Design the rim for a small robot's wheel, 4,000 a year. It is the most visible part of the robot, so the outer face matters. The datum is the wheel's axis and mid-plane, with outward positive.

The drive is a 12 mm hexagon, 7 long, which ends at the mid-plane and has an M4 thread in its end. An M4 x 8 screw with an 8 mm head holds the wheel on from outside, and 5 mm or more of it must engage.

The rubber tyre is 68 in diameter. It has two beads, each 3.3 wide, from 8.1 to 11.4 on either side of the mid-plane, with a 48.8 bore. They must grip without glue. A foam ring, 12 wide with a 48.5 bore, sits between them.

The wheel carries 7.4 N and slips on the floor at about 0.25 N m; the motor can give 0.74. A fixed bracket stands at -24.

At 4,000 a year, a mould that forms hub, spokes and tyre seats in one shot pays for itself. The rim is ABS, which also takes the blue metallised finish.

The barrel is 50 mm in diameter, which stretches the beads by 1.2 mm. Each groove is 2.9 mm wide between a rib and the 52.4 mm lip, so a 3.3 mm bead is squeezed by 0.2 mm on each flank. The grooves are undercuts, so two slides form them.

Ten spokes dish inward to the hub. They are about 3 mm thick, with a 1.4 mm deep channel behind. This brings them near the barrel's wall of 1.4 to 1.8 mm, and leaves a rib along each edge. The barrel's inside and the spokes' sides have 1 degree of draft.

The hexagon socket is 5 mm deep, with 0.15 mm of play and a lead-in. Its 2.5 mm floor lets the screw engage 5.5 mm.

The part in CadQuery (millimetres):

```python
"""Rim."""

import math
import cadquery as cq

SIDES = (-1, 1)  # the two straight edges of each window
HEX_AF = 12
RIM_W = 25
LIP_D, LIP_T = 52.4, 1.3
BARREL_D, BARREL_WALL = 50, 1.6
RIB_Z, RIB_T = 7.2, 1.1
SPOKES = 10
SPOKE_W, SPOKE_T = 3.8, 3
SPOKE_CHANNEL = (1.5, 1.4, 12.5, 21.5)  # in each spoke's back: width, depth, and from and to which radius
WINDOW_D, WINDOW_CORNER = 46, 0.7
LEDGE_D, LEDGE_DEPTH = 48.4, 1.2
HUB_D, HUB_WEB, SOCKET_DEPTH, SOCKET_PLAY = 17, 2.5, 5, 0.15
HUB_CUP_D, HUB_CUP_Z = 9.6, 5
WHEEL_SCREW_HOLE = 4.3
MOULD_DRAFT = 1


def slope(angle):
    return math.tan(math.radians(angle))


SPOKE_FACE = [(HUB_CUP_D / 2 + 1.4, HUB_CUP_Z), (12.5, 9.6), (WINDOW_D / 2 - 1, RIM_W / 2 - 0.3)]
SPOKE_BACK = [(HUB_D / 2, HUB_WEB), (14, 10 - SPOKE_T), (BARREL_D / 2 - BARREL_WALL - 0.2, RIM_W / 2 - SPOKE_T - 0.3)]
BARREL_MOUTH = SPOKE_BACK[-1][0] + (SPOKE_BACK[-1][1] + RIM_W / 2) * slope(MOULD_DRAFT)
HUB_END_R = HUB_D / 2 - (HUB_WEB + SOCKET_DEPTH) * slope(MOULD_DRAFT)
BEAD_SEAT = [(BARREL_D / 2, RIB_Z - 0.1), (LIP_D / 2 - 0.1, RIB_Z), (LIP_D / 2 - 0.1, RIB_Z + RIB_T), (BARREL_D / 2, RIB_Z + RIB_T + 0.1),
             (BARREL_D / 2, RIM_W / 2 - LIP_T - 0.1), (LIP_D / 2, RIM_W / 2 - LIP_T), (LIP_D / 2, RIM_W / 2 - 0.4)]
BARREL_OUTSIDE = [(r, -z) for r, z in BEAD_SEAT[::-1]] + BEAD_SEAT


def spoke_windows(diameter, floor):
    """The ten openings between the spokes, out to this diameter and down to this level, drafted toward the outer face."""
    half_angle = math.pi / SPOKES
    apex = SPOKE_W / 2 / math.sin(half_angle)
    openings = []
    for z in (RIM_W / 2, floor):
        inset = (RIM_W / 2 - z) * slope(MOULD_DRAFT)
        tip = apex + inset / math.sin(half_angle)
        radius = diameter / 2 - inset
        edge = math.sqrt(radius**2 - (tip * math.sin(half_angle)) ** 2) - tip * math.cos(half_angle)
        ends = [(tip + edge * math.cos(half_angle), side * edge * math.sin(half_angle)) for side in SIDES]
        opening = (
            cq.Sketch()
            .segment((tip, 0), ends[0])
            .arc(ends[0], (radius, 0), ends[1])
            .close()
            .assemble()
            .vertices()
            .fillet(WINDOW_CORNER - inset)
        )
        openings.append(opening.moved(cq.Location(cq.Vector(0, 0, z))))
    window = cq.Workplane("XY").placeSketch(*openings).loft(ruled=True).val()
    return cq.Workplane("XY").polarArray(0, 0, 360, SPOKES).eachpoint(lambda loc: window.moved(loc))


def spoke_channels():
    """They hollow the spokes from behind, and leave a rib along each edge."""
    width, depth, start, end = SPOKE_CHANNEL
    back = [(r, z + depth) for r, z in SPOKE_BACK]
    reach = (
        cq.Workplane("XZ")
        .moveTo(*back[0])
        .threePointArc(back[1], back[2])
        .lineTo(SPOKE_BACK[-1][0], 0)
        .lineTo(SPOKE_BACK[0][0], 0)
        .close()
        .revolve(360, (0, 0, 0), (0, 1, 0))
        .rotate((0, 0, 0), (0, 0, 1), 180)
    )
    channel = (
        cq.Workplane("XY", origin=(0, 0, HUB_WEB))
        .pushPoints([((start + end) / 2, 0)])
        .slot2D(end - start, width)
        .extrude(RIM_W / 2, taper=MOULD_DRAFT)
        .intersect(reach)
        .val()
    )
    return cq.Workplane("XY").polarArray(0, 180 / SPOKES, 360, SPOKES).eachpoint(lambda loc: channel.moved(loc))


def hex_socket():
    """Takes the coupling's 12 mm hexagon, with a lead-in."""
    across_corners = 1 / math.cos(math.pi / 6)
    return (
        cq.Workplane("XY")
        .polygon(6, (HEX_AF + SOCKET_PLAY) * across_corners)
        .workplane(offset=0.6 - SOCKET_DEPTH)
        .polygon(6, (HEX_AF + SOCKET_PLAY + 0.08) * across_corners)
        .workplane(offset=-0.6)
        .polygon(6, (HEX_AF + SOCKET_PLAY + 0.7) * across_corners)
        .loft(ruled=True)
    )


rim = (
    cq.Workplane("XZ")
    .moveTo(*SPOKE_BACK[0])
    .lineTo(HUB_END_R, -SOCKET_DEPTH)
    .lineTo(WHEEL_SCREW_HOLE / 2, -SOCKET_DEPTH)
    .lineTo(WHEEL_SCREW_HOLE / 2, HUB_WEB)
    .lineTo(HUB_CUP_D / 2 - 0.4, HUB_WEB)
    .lineTo(HUB_CUP_D / 2, HUB_CUP_Z)
    .lineTo(*SPOKE_FACE[0])
    .threePointArc(SPOKE_FACE[1], SPOKE_FACE[2])
    .lineTo(WINDOW_D / 2 + 0.6, RIM_W / 2 - 0.3)
    .lineTo(WINDOW_D / 2 + 0.9, RIM_W / 2)
    .lineTo(LIP_D / 2 - 0.4, RIM_W / 2)
    .polyline(BARREL_OUTSIDE[::-1], includeCurrent=True)
    .lineTo(LIP_D / 2 - 0.4, -RIM_W / 2)
    .lineTo(BARREL_MOUTH + 0.4, -RIM_W / 2)
    .lineTo(BARREL_MOUTH, 0.4 - RIM_W / 2)
    .lineTo(*SPOKE_BACK[-1])
    .threePointArc(SPOKE_BACK[1], SPOKE_BACK[0])
    .close()
    .revolve(360, (0, 0, 0), (0, 1, 0))
    .cut(spoke_windows(WINDOW_D, HUB_WEB))
    .cut(spoke_windows(LEDGE_D, RIM_W / 2 - LEDGE_DEPTH))
    .cut(spoke_channels())
    .cut(hex_socket())
)

result = rim
```
